Housing that meters granules from a hopper onto a spreading disc. Origin: the roller's axis on the boat's centreline; x port, y aft, z up.

- Hopper: 100 N full, on a flat seat at z = 74; screws at (±41, -8) and (±30, 30).
- Roller: 44 mm diameter, x = -31.5 to 15.5, with a 49 mm rim on its first 3 mm, fitted from starboard; 10 mm bush to port. A rubber wiper, glued to the throat's front wall, levels the granules over it at z = 22.3.
- Gate: 46 x 1.5 mm plate at z = 40, sliding 25 mm to port, where its waterproof standard servo needs a closed room. Shut, it ends at x = -14.5, under a 3 mm rubber lip glued to the throat's starboard wall.
- Disc motor: 37 mm diameter, upright, shaft at y = -78, on a 96 mm plate at z = -55. Granules must land 15 to 40 mm from the shaft.
- Support: two 7 mm rods pointing aft at x = ±90, z = 65, cross-screwed M3 at y = -22; their spacing may be 1 mm out. A rear sheet takes screws at (±18, 55, 58).
- Leftovers drain aft when a door is taken off, which two M4 screws hold at (±19, 35, 10); the granules lie at up to 35 degrees.
- Dust, rain. Five yearly, no moulds.

The granules' way bends past gate, roller and motor, so I print the housing in one piece from PA12 powder. That leaves few joints for dust to leak through, and needs no mould.

A funnel narrows from the seat to a 22 x 26 mm throat. The gate runs below it in a slot 46.6 mm wide, with 0.3 mm of play above and below, guided along both edges. That play lets fine dust into the servo's room, and the 8 mm hole for the motor's leads would pass it on to the motor, so I fill this hole round the leads with polyurethane sealant; silicone gives off a vapour that can foul the motor's brushes. The throat's starboard wall stops 5.5 mm above the gate, and only the lip keeps granules from running over the gate's end when it is shut. The roller turns in a 46 mm bore, 1 mm clear all round, and its rim in a 50 mm seat. The throat's front wall stops 9 mm short of the roller, and only the wiper keeps granules from running over it. Behind it a sill falls aft at 45 degrees, steeper than granules lie, to a drain opening.

The chute has 2 mm walls and leans forward to the disc. A small cone in its mouth fans the granules round the shaft.

The port rod fits a round 7.3 mm eye, which locates the housing. The starboard eye is a 7.3 x 9.7 mm slot, so the rods may be 1.2 mm out either way. The walls are 4 mm thick round the motor, but only 2 mm where its room meets the granules' drop in front of the roller, and 3 mm round the servo.

CAD program (FreeCAD, mm):

```python
"""Spreader body."""

import math
import FreeCAD as App
import Part
from FreeCAD import Vector

PORT = (1, 0, 0)
STARBOARD = (-1, 0, 0)
AFT = (0, 1, 0)
FORE = (0, -1, 0)
UP = (0, 0, 1)
XY = App.Placement()
XZ = App.Placement(Vector(), App.Rotation(Vector(1, 0, 0), 90))  # its normal is -y
YZ = App.Placement(Vector(), App.Rotation(Vector(1, 1, 1), 120))
ALONG_X = App.Placement(Vector(), App.Rotation(Vector(0, 1, 0), 90))
SIDES = (1, -1)
THIN = 2
BARB, LID_PLAY = 0.6, 0.4  # how deep a snap catches, and the room round a lid's spigot
PILOT = {2.9: 2.3, 3.5: 2.8}  # for thread-forming screws in nylon


def aim(at, way):
    """A fastener's place: its head bears at this point and faces that way."""
    return App.Placement(Vector(*at), App.Rotation(Vector(0, 0, 1), Vector(*way)))


def drill(places, d, depth):
    """Holes at the fasteners' places."""
    return [rod(place, d, -depth, 0.5) for place in places]


def rounded(x0, x1, y0, y1, z, radius):
    """The outline of a rounded rectangle at this height."""
    r, m = radius, radius * (1 - math.sqrt(0.5))
    ring = [Vector(x, y, z) for x, y in (
        (x0, y0 + r), (x0 + m, y0 + m), (x0 + r, y0),
        (x1 - r, y0), (x1 - m, y0 + m), (x1, y0 + r),
        (x1, y1 - r), (x1 - m, y1 - m), (x1 - r, y1),
        (x0 + r, y1), (x0 + m, y1 - m), (x0, y1 - r))]
    edges = []
    for i in range(0, 12, 3):
        edges.append(Part.Arc(*ring[i:i + 3]).toShape())
        edges.append(Part.LineSegment(ring[i + 2], ring[(i + 3) % 12]).toShape())
    return Part.Wire(edges)


def pad(plane, across, along, through, radius=0):
    """A rectangle between two pairs of limits on the plane, extruded between a third pair."""
    (x0, x1), (y0, y1) = sorted(across), sorted(along)
    height = through[1] - through[0]
    if radius:
        block = Part.Face(rounded(x0, x1, y0, y1, through[0], radius)).extrude(Vector(0, 0, height))
    else:
        block = Part.makeBox(x1 - x0, y1 - y0, height, Vector(x0, y0, through[0]))
    return block.transformed(plane.toMatrix())


def rod(place, d, start, end):
    """A cylinder along the place's z."""
    return Part.makeCylinder(d / 2, end - start, Vector(0, 0, start)).transformed(place.toMatrix())


def turn(outside, place):
    """A revolve about z. The outline is (diameter, z), with z rising."""
    corners = [(0, outside[0][1]), *outside, (0, outside[-1][1]), (0, outside[0][1])]
    half = Part.Face(Part.makePolygon([Vector(d / 2, 0, z) for d, z in corners]))
    return half.revolve(Vector(0, 0, 0), Vector(0, 0, 1), 360).transformed(place.toMatrix())


def slot(outline, travel, place):
    """A hole of this (width, z) outline, drawn out along the place's x."""
    sections, h = [], travel / 2
    for width, z in outline:
        r = width / 2
        sections.append(Part.Wire([
            Part.LineSegment(Vector(-h, -r, z), Vector(h, -r, z)).toShape(),
            Part.Arc(Vector(h, -r, z), Vector(h + r, 0, z), Vector(h, r, z)).toShape(),
            Part.LineSegment(Vector(h, r, z), Vector(-h, r, z)).toShape(),
            Part.Arc(Vector(-h, r, z), Vector(-h - r, 0, z), Vector(-h, -r, z)).toShape(),
        ]))
    return Part.makeLoft(sections, True, True).transformed(place.toMatrix())


def tub(rows, wall=0):
    """A loft through two rounded rectangles (z, x0, x1, y0, y1, corner radius). With a wall, it is the room inside that loft."""
    below, above = rows
    insets = [wall * math.hypot(1, (b - a) / (above[0] - below[0])) for a, b in zip(below[1:5], above[1:5])]
    sections = []
    for z, *sides, radius in rows:
        x0, x1, y0, y1 = (side + way * inset for side, way, inset in zip(sides, 2 * SIDES, insets))
        sections.append(rounded(x0, x1, y0, y1, z, radius - wall))
    return Part.makeLoft(sections, True, True)


def bore_outline(d, start, end, lead=0.5):
    return [(d + 2 * lead, start), (d, start + lead), (d, end - lead), (d + 2 * lead, end)]


def join(body, pieces):
    for piece in pieces:
        body = body.fuse(piece).removeSplitter()
    return body


def carve(body, pieces):
    for piece in pieces:
        body = body.cut(piece)
    return body.removeSplitter()


CREST = 2 * (LID_PLAY + BARB)  # from a spigot's end to its bead's crest
DISC_Y, SEAT_Z, NECK_D = -78, 74, 104
DISC_AXIS = aim((0, DISC_Y, 0), UP)
COLUMN = [(68, -65), (67, -60), (56, -48), (50, -30), (50, 48), (42, 66), (22, 72)]  # (radius, z) of the motor's housing
BARREL_AT, BARREL_D, BARREL_X, SHELL = aim((0, -136, 26), PORT), 84, (-38, 52), 3
CAP_SPIGOT = 15
CASE_X, CASE_HALF, CASE_Z, CASE_R, CASE_RIBS = (33, 106), 35, (-72, 54), 12, (-36, -14, 8, 30)
COVER_SCREWS = [aim((CASE_X[1] + 3, s * 26.5, z), PORT) for s in SIDES for z in (-63.5, 45.5)]
WIRE_D = 7
LUG_X, LUG_Y, PRONG_X, PRONG_Z = 104, (-36, -8), 90, 65
LUG_INSERTS = [aim((s * LUG_X, sum(LUG_Y) / 2, PRONG_Z), (s, 0, 0)) for s in SIDES]
LUG_INSERT_L, LUG_SCREW_L, PRONG_HOLE = 6, 25, 3.2  # each screw seats on its insert, and runs on through its prong as a cross pin
PRONG_EYES, EYE_D, EYE_H = [aim((s * PRONG_X, LUG_Y[0], PRONG_Z), FORE) for s in SIDES], 16, 3
EYE_BORE, EYE_FLOAT, EYE_LEAD = WIRE_D + 0.3, 1.2, 0.5  # the port eye locates the frame; the starboard one is a slot, which takes a span that is out by 1.2 either way
HOPPER_SCREWS = [aim((s * x, y, SEAT_Z + SHELL), UP) for x, y in ((41, -8), (30, 30)) for s in SIDES]
RIM_D = 49
RIM_SEAT = 6
CHAMBER_D, CHAMBER_X, BUSH_D, BUSH_L = 46, (-34, 17), 10, 10
BUSH_SEAT = BUSH_D + 0.2  # the roller keeps the bush in by its flange
ROLLER_CAP_SCREWS = [aim((CHAMBER_X[0] - 4, s * 28, 0), STARBOARD) for s in SIDES]
THROAT_X, THROAT_Y, THROAT_TOP, FEED_X, FEED_Y = (-11, 11), (-7, 19), 52, (-24, 11), (-30, -2)
WIPER_ROOT = 30
CHUTE_ROWS, CHUTE_WALL = [(-22, *FEED_X, *FEED_Y, 2), (-40, -8, 8, -36, -17, 7), (-72, -22, 22, -63, -44, 6)], 2
FAN_CONE_D, FAN_CONE_TIP = 14, (0, -22, -46)
SPOUT_HALF, SPOUT_Y = 25, (-66, -28)
DOOR_HALF = 11
DOOR_TOP = 33
DOOR_INSERTS = [aim((s * 19, CASE_HALF, 10), AFT) for s in SIDES]
GATE_Z = 40
GATE_T = 1.5
GATE_HALF = 23
GATE_PLAY = 0.3
GUIDE = 3
LIP_T, LIP_Z, LIP_ROOT = 3, (GATE_Z + GATE_T + 0.1, 54), 47
LEAD_HOLE = aim((48, CASE_HALF - 1, -50), AFT)
MOTOR_Z = -55
MOTOR_ROOM = 92
MOTOR_PLATE_D = 96
MOTOR_AT = App.Placement(Vector(0, DISC_Y, MOTOR_Z), App.Rotation(Vector(0, 1, 0), 180))
MOTOR_PLATE_SCREWS = [App.Placement(Vector(), App.Rotation(Vector(0, 0, 1), 30 + 120 * k)) * aim((41, 0, SHELL), UP) for k in range(3)]
REST_Y = 55
REST_TOP = 68
REST_SCREWS = [aim((s * 18, REST_Y + THIN, 58), AFT) for s in SIDES]
GROMMET_HOLE = 12


def drain_way():
    """The way out aft, over a sill that falls at 45 degrees from the roller's side."""
    sill, front = CHAMBER_D / 2, THROAT_Y[1] - 1
    corners = [(front, sill - front), (CASE_HALF, sill - CASE_HALF), (CASE_HALF, DOOR_TOP), (front, DOOR_TOP), (front, sill - front)]
    section = Part.Face(Part.makePolygon([Vector(-DOOR_HALF, y, z) for y, z in corners]))
    return section.extrude(Vector(2 * DOOR_HALF, 0, 0))


case_y, room_y = (-CASE_HALF, CASE_HALF), (SHELL - CASE_HALF, CASE_HALF - SHELL)
slot_y, slot_z = (-GATE_HALF - GATE_PLAY, GATE_HALF + GATE_PLAY), (GATE_Z - GATE_PLAY, GATE_Z + GATE_T + GATE_PLAY)
chute, (spout_z, *_, lip_y, _) = list(zip(CHUTE_ROWS[1:], CHUTE_ROWS)), CHUTE_ROWS[-1]

# the motor's column with its skirt, the barrel in front, the roller's housing, the neck and the gate's case
barrel = rod(BARREL_AT, BARREL_D, *BARREL_X)
barrel = barrel.makeFillet(8, [e for e in barrel.Edges if abs(e.CenterOfMass.x - BARREL_X[0]) < 0.001])
column = [Vector(r, DISC_Y, z) for r, z in COLUMN]
skirt = Part.BSplineCurve()
skirt.interpolate(Points=column[:4], InitialTangent=Vector(*UP), FinalTangent=Vector(*UP))
shoulder = Part.BSplineCurve()
shoulder.interpolate(Points=column[4:], InitialTangent=Vector(*UP), FinalTangent=Vector(*STARBOARD))
inner = Part.makePolygon([column[-1], Vector(0, DISC_Y, COLUMN[-1][1]), Vector(0, DISC_Y, COLUMN[0][1]), column[0]])
half = Part.Face(Part.Wire([skirt.toShape(), Part.LineSegment(column[3], column[4]).toShape(), shoulder.toShape(), *inner.Edges]))
body = join(barrel, [
    half.revolve(Vector(0, DISC_Y, 0), Vector(*UP), 360),
    pad(YZ, case_y, (-34, 46), (CHAMBER_X[0], CASE_X[0] + 1), 8),
    pad(XY, (CHAMBER_X[0], 44), (-62, -CASE_HALF + 3), (-28, 50)),
    rod(XY, NECK_D, 37, SEAT_Z),
    pad(XZ, (-LUG_X, LUG_X), (CASE_Z[1] - 1, SEAT_Z), (-LUG_Y[1], -LUG_Y[0]), 4),
    pad(XZ, (-26, 26), (48, REST_TOP), (-REST_Y, -30), 3),
    pad(YZ, case_y, CASE_Z, CASE_X, CASE_R),
    *[pad(XY, (CASE_X[0] + 8, 78), (-CASE_HALF - 3, -CASE_HALF + 1), (z - 1.5, z + 1.5), 1.5) for z in CASE_RIBS],
])

# the rooms of the motor, its terminals and the gate's servo
body = carve(body, [
    turn([(MOTOR_PLATE_D + 0.6, COLUMN[0][1]), (MOTOR_PLATE_D + 0.6, MOTOR_Z), (MOTOR_ROOM, MOTOR_Z), (MOTOR_ROOM, 50), (76, 63), (40, 68)], DISC_AXIS),
    rod(BARREL_AT, BARREL_D - 4 * SHELL, BARREL_X[0] + SHELL, BARREL_X[1]),
    rod(BARREL_AT, BARREL_D - 4 * SHELL + 2, BARREL_X[1] - CAP_SPIGOT - 0.5, BARREL_X[1] - CAP_SPIGOT + CREST + BARB + 0.2),  # the cap snaps into this groove
    pad(YZ, room_y, (CASE_Z[0] + SHELL, CASE_Z[1] - SHELL), (CASE_X[0] + SHELL, CASE_X[1]), CASE_R - SHELL),
])
body = join(body, [rod(MOTOR_AT * screw, 14, -SHELL - 14, -SHELL) for screw in MOTOR_PLATE_SCREWS])
body = join(body, [rod(screw, 11, -19, -3) for screw in COVER_SCREWS])

# the gate's guides, and the chute's walls and spout
body = join(body, [
    *[pad(XY, (CASE_X[0] + 1, CASE_X[1]), (s * (GATE_HALF - GUIDE), s * (CASE_HALF - 1)), (slot_z[0] - GUIDE, slot_z[1] + GUIDE)) for s in SIDES],
    *[tub(rows, -CHUTE_WALL) for rows in chute],
    pad(XY, (-SPOUT_HALF, SPOUT_HALF), SPOUT_Y, (spout_z, MOTOR_Z + 2), 3),
])

# the granules' way: funnel, gate, throat, roller, chute
body = carve(body, [
    tub([(THROAT_TOP, *THROAT_X, *THROAT_Y, 0.5), (SEAT_Z, -32, 32, -32, 32, 28)]),
    pad(XY, THROAT_X, THROAT_Y, (GATE_Z, THROAT_TOP)),
    pad(XY, (THROAT_X[0] - LIP_T, 0), THROAT_Y, (GATE_Z, LIP_Z[1] + 3)),
    pad(XY, (THROAT_X[0] - LIP_T - 5, 0), THROAT_Y, (GATE_Z, LIP_ROOT)),
    pad(XY, (FEED_X[0], CASE_X[1]), slot_y, slot_z),
    pad(XY, FEED_X, THROAT_Y, (0, GATE_Z)),
    drain_way(),
    rod(ALONG_X, CHAMBER_D, *CHAMBER_X),
    rod(ALONG_X, RIM_D + 1, CHAMBER_X[0], CHAMBER_X[0] + RIM_SEAT),
    rod(ALONG_X, BUSH_SEAT, CHAMBER_X[1], CHAMBER_X[1] + BUSH_L + 2),
    pad(XY, FEED_X, FEED_Y, (CHUTE_ROWS[0][0], WIPER_ROOT), CHUTE_ROWS[0][5]),
    *[tub(rows) for rows in chute],
])
foot = Part.Wire(Part.makeCircle(FAN_CONE_D / 2, Vector(0, lip_y, spout_z)))
body = join(body, [Part.makeLoft([foot, Part.Vertex(*FAN_CONE_TIP)], True)])

# wire frame, leads and screws
body = join(body, [turn([(EYE_D, -1), (EYE_D, EYE_H - 1), (EYE_D - 2, EYE_H)], eye) for eye in PRONG_EYES])
eye_outline = bore_outline(EYE_BORE, LUG_Y[0] - LUG_Y[1], EYE_H, EYE_LEAD)
body = carve(body, [
    turn(eye_outline, PRONG_EYES[0]),
    slot(eye_outline, 2 * EYE_FLOAT, PRONG_EYES[1]),
    *drill(LUG_INSERTS, 4, LUG_INSERT_L + 1),
    *drill(LUG_INSERTS, PRONG_HOLE, LUG_SCREW_L + 2),
    *drill(DOOR_INSERTS, 5, 9),
    *drill([aim((42, -22, 10), (1, 1.4, 0))], 8, 40),  # for the motor's leads; filled round them with polyurethane sealant against dust
    *drill([LEAD_HOLE], GROMMET_HOLE, SHELL + 1),
    rod(LEAD_HOLE, 18, 0, 2),
    *drill(HOPPER_SCREWS + REST_SCREWS, PILOT[3.5], 15),
    *drill(COVER_SCREWS + ROLLER_CAP_SCREWS + [MOTOR_AT * screw for screw in MOTOR_PLATE_SCREWS], PILOT[2.9], 15),
])

result = body
Part.show(result)
```
